Seal the joint between an aluminium cylinder head and its block. It must hold 40 bar in the cylinder and keep oil mist, and the oil that drains from the rocker box, in the pushrod tunnel beside it. The head runs at about 220 °C in normal work. Clamped, the gasket may take up no more than 0.5 mm.

Positions are x, y in mm from the cylinder's axis.

- Bore 70, in an iron liner 76.2 outside.
- Five M8 bolts: (-4, 52), (-20, -57), (-43, 19), (56, -38), (57, 36).
- Two 5 mm dowels: (20, 44), (5, -49).
- Tunnel, with rounded corners: (34.5, -24.5), (30, -39.5), (44, -39.5), (45, -29), (60, -29), (60, 28), (32.5, 27), (42, 9), (42, -9).
- Joint face, with rounded corners: (-51, 0), (-45, -34), (-26, -66.5), (64, -46.5), (67, 0), (65, 44), (-6, 62), (-50.5, 26).

Volume is 200,000 a year.

Soft sheet would creep at this heat and lose bolt load. A single layer of 301 stainless spring steel, 0.38 mm thick, keeps pressing because its beads are springs. It is stamped, beaded and given a thin rubber coat that fills tool marks.

A full bead rings the bore, 2.4 mm wide and 0.25 mm high. Its crest, at 37.4 mm radius, presses on the head. Below, its inner foot, at 36.2 mm, bears on the iron liner; the outer one, at 38.6 mm, lands on the aluminium 0.5 mm outside it. The tunnel holds only oil mist and draining oil, at hardly any pressure, so a half bead of the same height is enough there.

The strip between bore and tunnel is the tight place, about 6 mm at its narrowest. The two beads just fit, with some 0.3 mm between their feet.

The bore hole is 70.8 mm, which keeps the edge out of the cylinder. Holes of 5.3 mm fit over the dowels, which place the gasket, and the bolts pass freely through 8.6 mm.

The model, in OpenSCAD:

```openscad
/* Head gasket. */

$fn = 180;
eps = 0.01;

O = [[0, 0]];
BORE = 70;
HEAD_GASKET_T = 0.38;
BEAD_R = 37.4;
BEAD_W = 2.4;
BEAD_H = 0.25;
JOINT = [[-51, 0], [-45, -34, 12], [-26, -66.5, 8], [64, -46.5, 8], [67, 0], [65, 44, 8], [-6, 62, 9], [-50.5, 26, 8]];
HEAD_BOLTS = [[-4, 52], [-20, -57], [-43, 19], [56, -38], [57, 36]];
HEAD_DOWELS = [[20, 44], [5, -49]];
DOWEL_D = 5;
TUNNEL = [[34.5, -24.5, 4], [30, -39.5, 3], [44, -39.5, 3], [45, -29, 4], [60, -29, 4], [60, 28, 4], [32.5, 27, 2], [42, 9, 20], [42, -9, 20]];

// The outward normal of the edge from a to b, on a counterclockwise outline.
function normal(a, b) = let (n = [b.y - a.y, a.x - b.x]) n / norm(n);

// The outline of rounded corners moved outward.
function grown(corners, by) = let (n = len(corners)) [
    for (i = [0 : n - 1])
        let (
            b = corners[i],
            u = normal(corners[(i + n - 1) % n], b),
            v = normal(b, corners[(i + 1) % n]),
            step = (u + v) * by / (1 + u * v)
        )
        [b.x + step.x, b.y + step.y, max(b[2] + (cross(u, v) > 0 ? by : -by), 1)]
];

// The points of a closed outline through the corners [x, y, radius], rounded where a radius is given.
function outline(corners) = let (n = len(corners), steps = $fn / 4) [
    for (i = [0 : n - 1])
        let (b = corners[i])
        if (len(b) < 3)
            [b.x, b.y]
        else
            let (
                u = normal(corners[(i + n - 1) % n], b),
                v = normal(b, corners[(i + 1) % n]),
                r = b[2] * sign(cross(u, v)),
                centre = [b.x, b.y] - (u + v) * r / (1 + u * v),
                start = atan2(u.y, u.x),
                turn = atan2(cross(u, v), u * v)
            )
            for (k = [0 : steps])
                let (t = start + turn * k / steps)
                centre + r * [cos(t), sin(t)]
];

// An outline extruded up to the height, from just below z = 0.
module pad(corners, height) {
    translate([0, 0, -eps])
        linear_extrude(height + eps)
            polygon(outline(corners));
}

HEAD_GASKET_HOLES = [[HEAD_DOWELS, DOWEL_D + 0.3], [HEAD_BOLTS, 8.6], [O, BORE + 0.8]];

module bore_bead(face) {
    rotate_extrude()
        polygon([
            [BEAD_R - BEAD_W / 2, face - eps],
            [BEAD_R + BEAD_W / 2, face - eps],
            [BEAD_R + BEAD_W / 2, face],
            [BEAD_R + 0.2, face + BEAD_H],
            [BEAD_R - 0.2, face + BEAD_H],
            [BEAD_R - BEAD_W / 2, face]
        ]);
}

// The flank leans in from 2.4 outside the tunnel at the face to 1.4 at the top.
module tunnel_bead(face) {
    points = [
        for (z = [-eps, BEAD_H])
            for (p = outline(grown(TUNNEL, 2.4 - z / BEAD_H)))
                [p.x, p.y, face + z]
    ];
    n = len(points) / 2;
    polyhedron(
        points,
        concat(
            [[for (i = [0 : n - 1]) i]],
            [[for (i = [0 : n - 1]) 2 * n - 1 - i]],
            [for (i = [0 : n - 1]) [i, n + i, n + (i + 1) % n]],
            [for (i = [0 : n - 1]) [i, n + (i + 1) % n, (i + 1) % n]]
        )
    );
}

// A full bead round the bore and a half bead round the tunnel, as they stand before the head flattens them.
module gasket_form(inset) {
    face = HEAD_GASKET_T - inset;
    translate([-90, -90, -8])
        cube([180, 180, face + 8]);
    bore_bead(face);
    tunnel_bead(face);
}

difference() {
    intersection() {
        gasket_form(0);
        pad(JOINT, 1);
    }
    gasket_form(HEAD_GASKET_T);
    pad(TUNNEL, 1);
    for (holes = HEAD_GASKET_HOLES)
        for (spot = holes[0])
            translate([spot.x, spot.y, -eps])
                cylinder(d = holes[1], h = 1 + eps);
}
```
